- Job: protects the sensing end of a hand-held water probe from stones, lets water through, and supplies the weight that sinks it. Without this part the probe weighs 90 g and displaces 105 ml. It should sink with at least 30 g to spare.
- Datum: a flat stop face on the probe, 28.8 mm across. Distances run forward from it.
- Fixing: male thread M26 × 1, 6g, from 0 to 4.5 mm. The part stops against the face, at no fixed angle.
- Inside: a stem up to 22.4 mm across, and a sensing cap 22.6 mm across that ends at 81 mm.
- A temperature sensor, 6 mm across, sits on one side at 11.5 mm, on a flat 12 mm wide. Fresh water must reach it and the cap's face, and air must escape.
- Load: 150 N sideways at the front end; tightened by hand to 0.8 N m.
- Must pass a 40 mm tube.
- Fresh water, 0 to 50 °C. 2,000 a year.

The weight settles the material. The probe lacks 15 g to sink, and I want 30 more, so the part needs at least 45 g in water. Stainless 316 tube, 28 mm by 1.5 mm and 88 mm long, keeps about 9 cm³ after its ports: 72 g, or 63 g in water. It also resists fresh water. The 25 mm bore clears the cap by 1.2 mm all round, and the mouth stands 7 mm ahead of it.

Drawn tube is sawn, turned and threaded, then the ports are milled straight through both walls, so two positions make all eight. They are 13.5 mm, four to a ring. The upper ring is centred on the sensor. Its webs are 5.4 mm wide at the bore, less than the flat, so a port opens there at any angle.

At those ports 150 N × 76.5 mm puts about 430 N on a web of 10 mm², 43 MPa, and the webs' own bending adds less than that. 316 yields above 200. The thread is 5 mm long, since the ports begin there.

The model, in OpenSCAD:

```openscad
// Guard. z = 0 is its mouth and z runs back to the threaded end, which stops on the probe's face:
// a place that the brief gives from that face is at guard_l less that distance here.

$fn = 192;

guard_d = 28;
guard_bore = 25;
guard_l = 88;
guard_edge = 0.4;
port_d = 13.5;
port_at = [8.5, 76.5];
ports = 4;
guard_thread = 26;  // M26 x 1, 6H on 6g, as far as the ports
guard_thread_l = 5;

module guard_profile() {
    polygon([
        [guard_bore / 2 + guard_edge, 0],
        [guard_d / 2 - guard_edge, 0],
        [guard_d / 2, guard_edge],
        [guard_d / 2, guard_l - guard_edge / 2],
        [guard_d / 2 - guard_edge / 2, guard_l],
        [guard_thread / 2, guard_l],
        [guard_thread / 2, guard_l - guard_thread_l],
        [guard_bore / 2, guard_l - guard_thread_l],
        [guard_bore / 2, guard_edge]
    ]);
}

module guard() {
    difference() {
        rotate_extrude() guard_profile();
        for (k = [0 : ports / 2 - 1], z = port_at)
            translate([0, 0, z])
                rotate([90, 0, k * 360 / ports])
                    cylinder(d = port_d, h = 2 * guard_d, center = true);
    }
}

guard();
```
